- Two of these hang a 5.5 kg sheet-steel panel on a cabinet while someone puts its screws in or takes them out.
- Joined to the back of the panel, which is 1.9 mm steel and lies flat against the post.
- Passes through a 9.5 mm round hole in the post's 5 mm wall. With the panel hung, the hole's centre is 1.7 mm above the hook's axis; raising the panel by that much must free it.
- The person can't see the holes while hanging the panel.
- Behind the wall there is 40 mm of free depth.
- Yearly number: 80.

A round stud with a head does the job, and can be welded on without minding its angle. It is turned from S235 bar, which welds to the panel.

The neck is 6 mm across. With the hole 1.7 mm higher, it rests on the hole's lower edge. The 9 mm head then reaches about 1.5 mm behind the wall. Raised by 1.7 mm, the head is centred in the 9.5 mm hole and comes out with 0.25 mm all round.

The neck's root is turned down to 3.5 mm over a length of 2 mm, which gives the weld room. Stud welding leaves a collar about 1 mm wide and high round the root. On a plain 6 mm neck, which has only 0.05 mm over the hole's edge, the collar would make the panel hang too high or stand off the post. Round the thin root it is about 5.5 mm across and stays 0.25 mm inside the neck's outline. The neck rests on the other 3 mm of the wall.

The neck is 6 mm long: 5 for the wall and 1 of play for paint. Behind a 1 mm rim the head tapers back to 6 mm, so it finds the hole blind.

Each hook carries 27 N. Even at the far end of the neck that gives 27 × 6 / 4.2 = 39 MPa at the thin root and its weld, a sixth of the steel's yield strength.

The part in build123d (millimetres):

```python
"""Panel hook."""

from functools import cache
from build123d import *

POST_WALL = 5
HOOK_NECK = 6
HOOK_HEAD = 9
HOOK_ROOT, HOOK_ROOT_L = 3.5, 2  # thinner than the neck, so that the weld's collar stays clear of the hole's edge


def section(*points):
    """A half section (radius, height) to revolve about z."""
    with BuildSketch(Plane.XZ) as sketch:
        Polygon(*points, align=None)
    return sketch.sketch


@cache
def make_hook():
    """Stud-welded to the back of the front panel; its head catches behind the post's wall."""
    neck = POST_WALL + 1
    with BuildPart() as hook:
        revolve(section((0, 0), (HOOK_ROOT / 2, 0), (HOOK_ROOT / 2, HOOK_ROOT_L), (HOOK_NECK / 2, HOOK_ROOT_L), (HOOK_NECK / 2, neck), (HOOK_HEAD / 2, neck), (HOOK_HEAD / 2, neck + 1), (HOOK_NECK / 2, neck + 2.5), (0, neck + 2.5)), Axis.Z)
    return hook.part


result = make_hook()
```
